This link joins a 20 kg robot's shoulder to its elbow, on parallel axes 730 mm apart. Offsets are from the robot's mid-plane. The shoulder reducer's output, 162 mm across with nine M12 on 116 mm, faces outward at 108 mm; the elbow's, 132 mm with nine M10 on 100 mm, at 140 mm. Each has an 8 mm dowel hole on its screw circle. Their cases, 186 and 152 mm across, end 5 mm short of those faces; case screw heads on 204 and 168 mm circles reach 74 and 114 mm. Peak torques are 2,600 and 1,500 N m. Shoulder buffers strike flanks 48 mm apart, 133 mm above that axis at 78 mm offset. Two 16 mm buffers for the elbow sit 125 mm below its axis at 89 mm offset, on flanks 22 mm apart. Eight cables of 6 to 9 mm climb the outer side. 1,000 a year.

The link must be stiff in bending and twist, because the load hangs to one side of it. A closed box does that, and a cored sand casting gives box, hubs and stop lugs in one piece. Ductile iron bends less than half as far as aluminium of the same shape.

Walls are 7 mm. The box narrows from about 178 × 82 mm above the shoulder to 134 × 62 mm below the elbow, as the moment falls. Stress stays near 25 MPa at peak torque.

Each hub has an 18 mm web for the output screws and a skirt round the reducer's case. Floor, skirt and rim are machined from the same zero as the seat, because the floor clears the case by only 1.5 mm and the rim clears the screw heads by 2 mm. Large openings on the outer side let the core out and a driver in.

A tapered groove takes the cables, with two pairs of M5 threads for clamps.

The part in CadQuery (millimetres):

```python
"""Lower arm."""

import math
import cadquery as cq

ARM_LENGTH = 730
STOCK, DRAFT, LEAD = 2.5, 1.2, 0.5  # machining stock and draft of castings; lead-in chamfer
PRESS = 0.03
PITCH = {3: 0.5, 4: 0.7, 5: 0.8, 6: 1, 8: 1.25, 10: 1.5, 12: 1.75}
CLEAR = {3: 3.4, 4: 4.5, 5: 5.5, 6: 6.6, 8: 9, 10: 11, 12: 13.5}
HEAD = {3: 5.5, 4: 7, 5: 8.5, 6: 10, 8: 13, 10: 16, 12: 18}  # ISO 4762
DRILL_POINT = 140
BIG_DOWEL = (8, 20)
ZERO_PIN, NOTCH, NOTCH_LONG = 5, 3, 8  # the axes are zeroed by a pin through two holes, or by a key laid in two notches

REDUCER_2 = dict(body=186, carrier=162, long=58, out_circle=116, out_screw=12)  # cycloidal reducer size 125, 130.4 to 1, 1225 N m
REDUCER_3 = dict(body=152, carrier=132, long=50, out_circle=100, out_screw=10)  # cycloidal reducer size 60, 134 to 1, 600 N m
CRANKS = (0, 120, 240)
OUT_ANGLES = [crank + 60 + step for crank in CRANKS for step in (-24, 0, 24)]
OUT_DOWEL_ANGLE = 15  # on the screw circle of each output face
BUFFER = (36, 26, 16)
BUFFER_SCREWS = 18
CASE_2_Y = 50
ZERO_2_R = 138
BEAM = [(0, 100, 112, 194), (90, 97, 116, 200), (170, 89, 121, 203), (300, 78, 128, 203), (450, 71, 134, 202), (590, 67, 137, 199), (730, 67, 138, 195)]  # height, half width, inner y, outer y
BEAM_ROUND, ARM_WALL, ARM_PARTING, ARM_OUT = 17, 7, 160, 193
HUB_R, HUB_Y, HUB_WEB = (106, 93), (76, 116), 18
HUB_COVE, HUB_COVE_UP = 10, 20  # the blend from the lower hub into the beam, set off so that it fades out at the sides
HUB_PILOT, SKIRT_GAP = 3.5, 3  # depth of a carrier's pilot, which leaves 1.5 over the reducer's case; gap round the case
HUB_POCKET = 138
HUB_COVER_D = 166
HUB_COVER_CIRCLE = 152
GROOVE_Z, GROOVE_WIDE, GROOVE_Y, CLAMP_Z, CLAMP_SPAN = (125, 620), 40, 178, (215, 535), 66
LUG_2 = (124, 163)
LUG_2_HALF = 24
LUG_2_Y = 66
LUG_3, LUG_3_HALF, LUG_3_Y = (107, 143), 11, 76
GROOVE_MOUTH, GROOVE_DRAFT, GROOVE_ROUND = 212, 8, 6
CLAMP_Y = 205
ARM_EARTH = (42, 165)
CASE_3_Y = 90

REDUCERS = (REDUCER_2, REDUCER_3)
HUBS = [(0, 0), (0, ARM_LENGTH)]
SEATS = (CASE_2_Y + REDUCER_2["long"], CASE_3_Y + REDUCER_3["long"])  # the y of the reducers' output faces


def polar(r, angle):
    return r * math.cos(math.radians(angle)), r * math.sin(math.radians(angle))


def ring(d, count, start=0, about=(0, 0)):
    return [(about[0] + polar(d / 2, start + 360 * k / count)[0], about[1] + polar(d / 2, start + 360 * k / count)[1]) for k in range(count)]


def outline(*corners):
    """A face through corners (u, v), or (u, v, radius) where one is rounded."""
    face = cq.Face.makeFromWires(cq.Wire.makePolygon([cq.Vector(c[0], c[1]) for c in corners], close=True))
    for corner in corners:
        if len(corner) > 2:
            spot = cq.Vector(corner[0], corner[1])
            nearest = min(face.Vertices(), key=lambda vertex: (vertex.Center() - spot).Length)
            face = face.fillet2D(corner[2], [nearest])
    return face


def turned(*profile):
    """A body of revolution about y through corners (radius, y) or (radius, y, rounding)."""
    return cq.Workplane(obj=outline(*profile)).revolve(360, (0, 0, 0), (0, 1, 0))


def block(u0, u1, v0, v1, y0, y1):
    """A block over x from u0 to u1 and z from v0 to v1."""
    return cq.Workplane("XZ", origin=((u0 + u1) / 2, y0, (v0 + v1) / 2)).rect(u1 - u0, v1 - v0).extrude(y0 - y1)


def boss(u0, u1, v0, v1, r, y0, y1, draft):
    """A block with round corners that stands on y0 and narrows toward y1."""
    inset = abs(y1 - y0) * math.tan(math.radians(draft))
    near = cq.Sketch().rect(u1 - u0, v1 - v0).vertices().fillet(r)
    far = cq.Sketch().rect(u1 - u0 - 2 * inset, v1 - v0 - 2 * inset).vertices().fillet(r - inset)
    return (
        cq.Workplane("XZ", origin=((u0 + u1) / 2, y0, (v0 + v1) / 2))
        .placeSketch(near, far.moved(cq.Location(cq.Vector(0, 0, y0 - y1))))
        .loft()
    )


def seat_cut(spots, d, y0, y1, island=0):
    """Round seats from y0 to y1. island: a boss that is left standing."""
    tool = cq.Workplane("XZ", origin=(0, y0, 0)).pushPoints(spots).circle(d / 2)
    if island:
        tool = tool.circle(island / 2)
    return tool.extrude(y0 - y1)


def drilled(y, way, spots, d, drill, size, deep):
    """Holes from the face at y toward +Y (way 1) or -Y (way -1): finished to d as far as 'size', drilled as far as 'deep'."""
    r = drill / 2
    steps = [(r, size)] + [(r, deep)] * (deep > size)
    corners = [(0, 0), (d / 2, 0), (d / 2, size), *steps, (0, deep + r / math.tan(math.radians(DRILL_POINT / 2)))]
    tool = turned(*[(u, y + way * v) for u, v in corners]).solids().val()
    return cq.Workplane(obj=cq.Compound.makeCompound([tool.moved(cq.Location(cq.Vector(x, 0, z))) for x, z in spots]))


def reamed(y, spot, d, deep):
    return drilled(y, 1, [spot], d, round(d - 0.2, 1), deep, deep)


def tapped(y, spots, size, thread):
    """Tapped holes, drilled three pitches deeper than their thread."""
    return drilled(y, -1, spots, size, round(size - PITCH[size] + 0.01, 1), thread, thread + 3 * PITCH[size])


def beam_section(z, half, inner, outer, wall=0):
    lean = lambda y: half - wall - abs(y - ARM_PARTING) * math.tan(math.radians(2))
    y0, y1, r = inner + wall, outer - wall, BEAM_ROUND - wall
    face = outline((half - wall, ARM_PARTING), (lean(y1), y1, r), (-lean(y1), y1, r), (wall - half, ARM_PARTING), (-lean(y0), y0, r), (lean(y0), y0, r))
    return face.outerWire().moved(cq.Location(cq.Vector(0, 0, z)))


def groove(grow=0):
    length = GROOVE_Z[1] - GROOVE_Z[0]
    deep = GROOVE_MOUTH - GROOVE_Y + grow
    mouth = GROOVE_WIDE + 8 + 2 * grow
    bottom = mouth - 2 * deep * math.tan(math.radians(GROOVE_DRAFT))
    return (
        cq.Workplane("XZ", origin=(0, GROOVE_MOUTH, sum(GROOVE_Z) / 2))
        .slot2D(length + mouth, mouth, 90)
        .workplane(offset=deep)
        .slot2D(length + bottom, bottom, 90)
        .loft()
        .faces("<Y").edges().fillet(GROOVE_ROUND + grow)
    )


def arm_outside():
    arm = cq.Workplane(obj=cq.Solid.makeLoft([beam_section(*row) for row in BEAM]))
    foot, face = HUB_R[0] - HUB_COVE_UP - 2, BEAM[1][2] + 1.5
    cove = turned((0, face - HUB_COVE - 1), (foot, face - HUB_COVE - 1), (foot, face, HUB_COVE), (foot + HUB_COVE + 1, face), (foot, face + 6), (0, face + 6))
    arm = arm.union(cove.translate((0, 0, HUB_COVE_UP)))

    for k, reducer in enumerate(REDUCERS):
        place, seat, r, rim = (0, 0, HUBS[k][1]), SEATS[k], HUB_R[k], HUB_Y[k] - STOCK
        skirt, pilot, floor = reducer["body"] / 2 + SKIRT_GAP - STOCK, reducer["carrier"] / 2 - STOCK, seat - HUB_PILOT - STOCK
        lean = lambda y: r - abs(y - ARM_PARTING) * math.tan(math.radians(DRAFT))
        hub = turned((0, rim), (lean(rim), rim, 3.5), (r, ARM_PARTING), (lean(ARM_OUT), ARM_OUT + 5, 9), (0, ARM_OUT + 5))
        hollow = turned((0, rim - 1), (skirt + 0.5, rim - 1), (skirt - 0.5, floor, 2), (pilot, floor), (pilot - 0.2, seat - STOCK), (0, seat - STOCK))
        arm = arm.union(hub.translate(place)).cut(hollow.translate(place))

    # the lower lug, rounded where it meets the beam
    lug = boss(-LUG_2_HALF - 1, LUG_2_HALF + 1, *LUG_2, 8, 125, LUG_2_Y - STOCK, DRAFT).faces("<Y").edges().fillet(5)
    arm = arm.union(lug).edges(cq.selectors.BoxSelector((-30, 112, LUG_2[0] - 3), (30, 125, LUG_2[1] + 3))).fillet(5)

    # the upper lug on its pad
    low, high = ARM_LENGTH - LUG_3[1], ARM_LENGTH - LUG_3[0]
    pad = boss(-24, 24, low - 4, high + 1, 10, 142, 106, 4).faces("<Y").edges().fillet(4)
    arm = arm.union(pad).edges(cq.selectors.BoxSelector((-28, 130, low - 7), (28, 141, high + 4))).fillet(4)
    arm = arm.union(boss(-LUG_3_HALF - 2.5, LUG_3_HALF + 2.5, low - 2, high + 0.5, 4, 142, LUG_3_Y, DRAFT))

    for z in CLAMP_Z:
        arm = arm.union(boss(-CLAMP_SPAN / 2 - 13, CLAMP_SPAN / 2 + 13, z - 15, z + 15, 6, 190, CLAMP_Y + STOCK, 5))
    tall = CLAMP_Y + STOCK - 198
    earth = cq.Solid.makeCone(11, 11 - tall * math.tan(math.radians(5)), tall, cq.Vector(ARM_EARTH[0], 198, ARM_EARTH[1]), cq.Vector(0, 1, 0))
    return arm.union(cq.Workplane(obj=earth)).cut(groove())


def arm_room():
    room = cq.Workplane(obj=cq.Solid.makeLoft([beam_section(*row, ARM_WALL) for row in BEAM])).cut(groove(ARM_WALL))
    for k in (0, 1):
        place, web = (0, 0, HUBS[k][1]), SEATS[k] + HUB_WEB + STOCK
        inside = turned((0, 60), (HUB_R[k] - 1, 60), (HUB_R[k] - 1, web), (0, web))
        collar = turned((HUB_POCKET / 2 - 3, ARM_OUT - 11), (HUB_R[k] - 2, ARM_OUT - 11), (HUB_R[k] - 2, 220), (HUB_POCKET / 2 - 3, 220))
        pocket = turned((0, web), (HUB_R[k] - 10, web, 5), (HUB_R[k] - 10, ARM_OUT - 11, 5), (HUB_POCKET / 2, ARM_OUT - 11), (HUB_POCKET / 2, 230), (0, 230))
        room = room.cut(inside.translate(place)).cut(collar.translate(place)).union(pocket.translate(place))
    return room


BUFFER_3_AT = (LUG_3_Y + BUFFER[1] / 2, ARM_LENGTH - sum(LUG_3) / 2)
BUFFER_3_SPOTS = [(BUFFER_3_AT[0], BUFFER_3_AT[1] + side * BUFFER_SCREWS / 2) for side in (-1, 1)]
CLAMP_SPOTS = [(side * CLAMP_SPAN / 2, z) for z in CLAMP_Z for side in (-1, 1)]
HUB_COVER_SPOTS = [spot for hub in HUBS for spot in ring(HUB_COVER_CIRCLE, 4, 45, hub)]

part = arm_outside().cut(arm_room())

# end of the lug
part = part.cut(block(-LUG_2_HALF - 1, LUG_2_HALF + 1, *LUG_2, LUG_2_Y - STOCK - 0.5, LUG_2_Y))

# Every face of a hub that a reducer's case or its screws run past is cut from the same zero as the carrier's seat.
for k, (reducer, hub) in enumerate(zip(REDUCERS, HUBS)):
    seat, carrier, screw = SEATS[k], reducer["carrier"], reducer["out_screw"]
    spots = [(x, z + hub[1]) for x, z in (polar(reducer["out_circle"] / 2, a) for a in OUT_ANGLES)]
    rim, floor, skirt = HUB_Y[k], seat - HUB_PILOT, reducer["body"] + 2 * SKIRT_GAP

    # skirt rim, skirt, floor over the case
    part = part.cut(seat_cut([hub], 2 * HUB_R[k] + 2, rim - STOCK - 0.5, rim, skirt - 2 * STOCK))
    part = part.cut(seat_cut([hub], skirt, rim, floor - STOCK - 0.5, skirt - 2 * STOCK - 4))
    part = part.cut(seat_cut([hub], skirt, floor - STOCK - 0.5, floor))

    # carrier pilot
    pilot = turned((0, floor), (carrier / 2 + LEAD, floor), (carrier / 2, floor + LEAD), (carrier / 2, seat), (0, seat))
    part = part.cut(pilot.translate((0, 0, hub[1])))

    # cover seat, seats of the screw heads, clamp pad
    part = part.cut(seat_cut([hub], HUB_COVER_D + 1, ARM_OUT + 11, ARM_OUT, HUB_POCKET))
    part = part.cut(seat_cut([*spots, hub], HEAD[screw] + 2, seat + HUB_WEB + STOCK + 0.5, seat + HUB_WEB))
    part = part.cut(block(-47, 47, CLAMP_Z[k] - 16, CLAMP_Z[k] + 16, CLAMP_Y, CLAMP_Y + STOCK + 0.5))

    # carrier screws and dowel
    part = part.cut(seat_cut(spots, CLEAR[screw], seat, seat + HUB_WEB + 1))
    x, z = polar(reducer["out_circle"] / 2, OUT_DOWEL_ANGLE)
    part = part.cut(reamed(seat, (hub[0] + x, hub[1] - z), BIG_DOWEL[0] - PRESS, BIG_DOWEL[1] / 2 + 1))

    # grease port: M10 x 1, for a plug to DIN 908
    part = part.cut(drilled(seat + HUB_WEB, -1, [hub], 10, 9, 14, HUB_WEB + 1))

# buffer seats
for side in (-1, 1):
    u0, u1 = sorted((side * LUG_3_HALF, side * (LUG_3_HALF + 18)))
    pocket = block(u0, u1, ARM_LENGTH - LUG_3[1] - 14, ARM_LENGTH - LUG_3[0] + 11, LUG_3_Y, LUG_3_Y + BUFFER[1] + 1)
    part = part.cut(pocket.edges("|Y").fillet(8))

# zero mark
part = part.cut(
    cq.Workplane("XZ", origin=(HUB_R[1] + 1.5, HUB_Y[1], ARM_LENGTH)).slot2D(5 + NOTCH, NOTCH).extrude(-NOTCH_LONG)
)

# earth face, left bare of paint, for a ring lug
part = part.cut(seat_cut([ARM_EARTH], 24, CLAMP_Y + 3, CLAMP_Y))

# cover screws, clamp screws, earth screw, zero pin
part = part.cut(tapped(ARM_OUT, HUB_COVER_SPOTS, 5, 13))
part = part.cut(tapped(CLAMP_Y, CLAMP_SPOTS, 5, 15))
part = part.cut(tapped(CLAMP_Y, [ARM_EARTH], 6, 12))
part = part.cut(reamed(LUG_2_Y, (0, ZERO_2_R), ZERO_PIN, 15))

# buffer screws
part = part.cut(
    cq.Workplane("YZ", origin=(LUG_3_HALF, 0, 0)).pushPoints(BUFFER_3_SPOTS).circle(5 / 2).extrude(-(2 * LUG_3_HALF + 1.6))
)

result = part
```
